- Guards the end of each arm of a small quadcopter and serves as its foot: 800 a year.
- Datum: the motor's axis at floor level; u outward along the arm, z up.
- Arm's end: 3 mm thick, 13 mm wide, narrowing from about u = 4.6 to a blunt tip at u = 8.4.
- The motor's round foot, 12.2 mm across, sits on top of the arm. From 2.5 mm above the arm its bell turns, 15.2 mm across.
- Two M2 screws at u = 3.2, 3.2 mm to each side, come up through the arm into the motor and may hold this part too. The motor's foot is 2.1 mm thick and its winding starts 0.25 mm above that, so their tips must end inside the foot.
- Other screw heads stand 1.3 mm below the arm and must stay off the ground.
- Propeller blades turn 10 mm above the arm.
- Load: a landing of 17.4 N upward on one corner, on grass or gravel.
- The printers can't run soft filament.

The screw heads under the arm are 1.3 mm high, so I hold the arm 2 mm off the floor, and the landing goes straight up through solid plastic into it.

The part is a rounded V-shaped bead, 15.8 mm wide and 5.9 mm high, with a groove that slips over the arm's end with 0.1 mm of play. Above the arm it closes in a short lip, which stays 0.35 mm clear of the motor's foot.

A tab runs under the arm to the two motor screws, which clamp it, so the guard adds no screws of its own. Their countersunk heads sit 1 mm above the sole, so they stay off flat ground.

I use PETG, printed solid on its sole. The bead leans out at 32 degrees from upright and the lip at 45, so neither needs support. It takes scuffs well, but a rigid plastic cushions little.

CAD program (CadQuery, mm):

```python
"""Bumper."""

from math import cos, radians, sin
import cadquery as cq

BELLY, BOTTOM_T = 2, 3  # underside of the bottom plate above the floor, and its thickness
DECK = BELLY + BOTTOM_T
M2 = 2
PAD_W, PAD_CORNER = 13, 3
PAD_POINT = (4.6, 9)  # where the pad starts to narrow, and its point; under the bumper
MOTOR_PCD = 9
MOTOR_SCREW_L = 5  # its tip stays inside the motor's foot, clear of the winding
MOTOR_HOLES = [(MOTOR_PCD / 2 * cos(radians(a)), MOTOR_PCD / 2 * sin(radians(a))) for a in (45, -45)]
SINK_D, SUNK_L = 3.9, 6  # head and length of the countersunk screws
BUMPER_SCREW_Z = BELLY + MOTOR_SCREW_L - SUNK_L  # their tips end level with those of the inner motor screws
PLAY, LEDGE = 0.15, 0.3  # a side, round the screws' heads; the ledge that prints without support
BUMPER = [(11.2, 0), (6.1, 7.9), (2.3, 7.9)]  # half outline at its waist, from the motor's axis along the arm
BUMPER_CORNERS = (2.1, 2.6, 2.1)
BUMPER_H, BUMPER_WAIST, BUMPER_CROWN, BUMPER_SLOPE = 5.9, 2.7, 2, 32  # a round bead, which slopes in to its sole
BUMPER_PLAY, BUMPER_MOUTH = 0.1, 12.6  # round the arm's end; the circle kept free for the motor's foot, which the lip already clears
TAB_WALL = 0.9  # the motor's two outer screws clamp its tab under the arm


def along_arm(half):
    """A half outline on one side of an arm's middle line, completed by its mirror image."""
    return half + [(u, -v) for u, v in reversed(half) if v]


def rounded(half, radii, z):
    """The whole outline at height z, with its corners rounded in the order of the half outline."""
    wire = cq.Wire.makePolygon([cq.Vector(u, v, z) for u, v in along_arm(half)], close=True)
    for (u, _), radius in zip(half, radii):
        wire = wire.fillet2D(radius, [v for v in wire.Vertices() if abs(v.X - u) < 0.01])
    return wire


def prism(wire, height, taper=0):
    return cq.Workplane("XY").newObject([wire]).toPending().extrude(height, taper=taper)


def motor_pad(z):
    """The end of an arm, from the motor's axis to its point."""
    half = [(PAD_POINT[1], 0), (PAD_POINT[0], PAD_W / 2), (0, PAD_W / 2)]
    return rounded(half, (PAD_CORNER, PAD_CORNER), z)


def make_bumper():
    """A round bead that slips over the arm's point; two of the motor's screws hold it from below."""
    roof, sink = DECK + BUMPER_PLAY, SINK_D / 2 + PLAY
    waist = rounded(BUMPER, BUMPER_CORNERS, BUMPER_WAIST)
    bumper = (
        prism(waist, BUMPER_H - BUMPER_WAIST)
        .union(prism(waist, -BUMPER_WAIST, taper=BUMPER_SLOPE))
        .faces(">Z").edges().fillet(BUMPER_CROWN)
        .edges().filter(lambda e: abs(e.Center().z - BUMPER_WAIST) < 0.01).fillet(BUMPER_CROWN)
    )

    # tab under the arm
    tab_w = 2 * (sink + TAB_WALL)
    tab = (
        cq.Workplane("XY")
        .center(MOTOR_HOLES[0][0], 0)
        .slot2D(2 * MOTOR_HOLES[0][1] + tab_w, tab_w, 90)
        .extrude(BELLY)
    )
    # for the arm's end
    groove = prism(motor_pad(BELLY).offset2D(BUMPER_PLAY)[0], roof - BELLY)
    # its lip: a ledge on the plate, and a slope that prints without support
    lip = prism(motor_pad(roof).offset2D(BUMPER_PLAY - LEDGE)[0], BUMPER_H - roof, taper=45)
    mouth = cq.Workplane("XY", origin=(0, 0, BELLY)).circle(BUMPER_MOUTH / 2).extrude(BUMPER_H)
    bumper = bumper.union(tab).cut(groove).cut(lip).cut(mouth)

    head_z = BUMPER_SCREW_Z - PLAY
    heads = cq.Workplane("XY").pushPoints(MOTOR_HOLES).circle(sink).extrude(head_z)
    from_below = cq.Workplane(cq.Plane(origin=(0, 0, head_z), xDir=(1, 0, 0), normal=(0, 0, -1)))
    return (
        bumper.cut(heads)
        .copyWorkplane(from_below)
        .pushPoints(MOTOR_HOLES)
        .cskHole(M2 + 4 * PLAY, 2 * sink, 90, depth=BELLY - head_z)
    )


result = make_bumper()
```
